Where each arm of a spraying drone enters the body, a rubber ring keeps out water and chemicals; this part squeezes it, hand tight. Measure from the end face of the body's round nose. The nose has a trapezoidal thread of 47.6 mm outside diameter, 45.6 mm core and 2.5 mm pitch, whose two turns lie between 2.7 and 7.7 mm behind that face; the body's wall is 12 mm behind it. Above the arm the canopy's skirt stands 2.7 mm out from that wall, and reaches down to 24 mm over the arm's axis. The arm is eight-sided, 38 mm over its flats, with 5 mm corner radii, and the part is slid on from its far end. The ring is 48.6 mm across and 3 mm thick, lies on the end face and must be squeezed to 2.5 mm. Yearly need: 18,000.

This is a gland nut. Glass-filled nylon suits the wet, chemical surroundings, and at 18,000 a year it is moulded.

The nut is 14 mm long. Its mouth stops 3 mm short of the body's wall, but only 0.3 mm short of the canopy's skirt. That is too little. Screwed 0.3 mm further, an eighth of a turn, with the ring at 2.2 mm, it would touch the skirt, and canopy and body can stray by as much from the mould. The nut would then tighten on the canopy instead of the ring. It must be made 1 mm shorter at its mouth, with the same lead-in, which leaves 1.3 mm to the skirt. It then still reaches 8 mm behind the nose's end face, and more than one turn of the thread bears. A 2.5 mm lip at the outer end presses the ring. The lip's opening is 41.4 mm, which leaves about 0.5 mm round the arm's rounded corners.

The thread is cut after moulding, so the mould needs only a plain core and no unscrewing gear. The cutter runs out into a relief 4 mm long, which also houses the ring. Thread crests are at 46 mm and roots at 48 mm, 0.2 mm clear of the nose on the radius. About 1.8 mm of wall is left outside the relief.

For wet or gloved hands the outside has 44 ribs, 55 mm across. They end at the lip and are drafted to leave the mould endwise.

The part in CadQuery (millimetres):

```python
"""Root collar. z runs outboard from its mouth; with the ring squeezed, the end face of the body's nose lies at z = 9."""

import math
import cadquery as cq

DRAFT = 0.6
THREAD_PLAY, THREAD_FLANK = 0.2, 30     # the mouldings' coarse threads, each given as core diameter, pitch, depth and play
ROOT_THREAD = (45.6, 2.5, 1, THREAD_PLAY)
COLLAR_L = 14
COLLAR_D = 55
COLLAR_LIP = 2.5
COLLAR_RIBS = 44
COLLAR_START, COLLAR_RELIEF = 0.9, (7.5, COLLAR_L - COLLAR_LIP)


def lean(height, angle=DRAFT):
    """How far a drafted wall of this height leans in."""
    return abs(height) * math.tan(math.radians(angle))


def turned(point, angle):
    c, s = math.cos(math.radians(angle)), math.sin(math.radians(angle))
    return (point[0] * c - point[1] * s, point[0] * s + point[1] * c)


def fluted(d, depth, count, height, land=0.5):
    """The ribs of a grip along its axis, drafted from z = 0."""
    step = 360 / count
    tooth = [(depth, -land / 2 - 0.12), (0, -land / 2), (0, land / 2), (depth, land / 2 + 0.12)]
    points = [turned((d / 2 - low, 0), part * step) for low, part in tooth]
    rib = cq.Workplane("XY").polyline(points).close().extrude(height, taper=DRAFT).val()
    return cq.Workplane("XY").polarArray(0, 0, 360, count).eachpoint(lambda loc: rib.moved(loc))


def half_width(thread, height, play=0):
    """Half the width of a thread's ridge at a height over its core."""
    _, pitch, depth, _ = thread
    return pitch / 4 + play - (height - depth / 2) * lean(1, THREAD_FLANK)


def groove(thread, start, first, last):
    """A right-hand trapezoidal groove between two angles, its middle at the height start where the angle is 0."""
    core, pitch, depth, play = thread
    flank = [(core / 2 + h, half_width(thread, h, play)) for h in (0, depth + play)]
    section = [*flank, *((r, -w) for r, w in reversed(flank))]
    count = math.ceil((last - first) / 180)
    arc = (last - first) / count
    helix = cq.Workplane(obj=cq.Wire.makeHelix(pitch, pitch * arc / 360, core / 2))
    length = cq.Workplane("XZ").polyline(section).close().sweep(helix, isFrenet=True).val()
    return [
        length.moved(cq.Location(cq.Vector(0, 0, start + pitch * a / 360), cq.Vector(0, 0, 1), a))
        for a in (first + k * arc for k in range(count))
    ]


def nut_bores(thread):
    """The diameters of an inside thread's crests and of its groove."""
    core, _, depth, play = thread
    return core + 2 * play, core + 2 * (depth + play)


def nut_thread(thread, start, mouth, relief):
    """The groove of an inside thread, from the mouth up to its relief. It is turned in the moulding, not formed on an unscrewing core"""
    pitch = thread[1]
    first, last = (360 * (z - start) / pitch for z in (mouth - pitch / 2, relief[0] + pitch / 2))
    undercut = (
        cq.Workplane("XY", origin=(0, 0, relief[0]))
        .circle(nut_bores(thread)[1] / 2 + 0.1)
        .extrude(relief[1] - relief[0])
    )
    return cq.Workplane("XY").newObject([*groove(thread, start, first, last), undercut.val()])


moulded = False

r, bore, lip = COLLAR_D / 2, nut_bores(ROOT_THREAD)[0] / 2, COLLAR_L - COLLAR_LIP
collar = (
    cq.Workplane("XZ")
    .polyline([
        (bore + 1.2, 0), (r - 1.4, 0), (r - 1.6, lip + 1), (r - 3.1, COLLAR_L),
        (bore - 2.3, COLLAR_L), (bore - 2.3, lip), (bore, lip), (bore + lean(lip), 0.8),
    ])
    .close()
    .revolve(360, (0, 0, 0), (0, 1, 0))
    .union(fluted(COLLAR_D, 2, COLLAR_RIBS, lip))
)
if not moulded:
    collar = collar.cut(nut_thread(ROOT_THREAD, COLLAR_START, 0, COLLAR_RELIEF))

result = collar
```
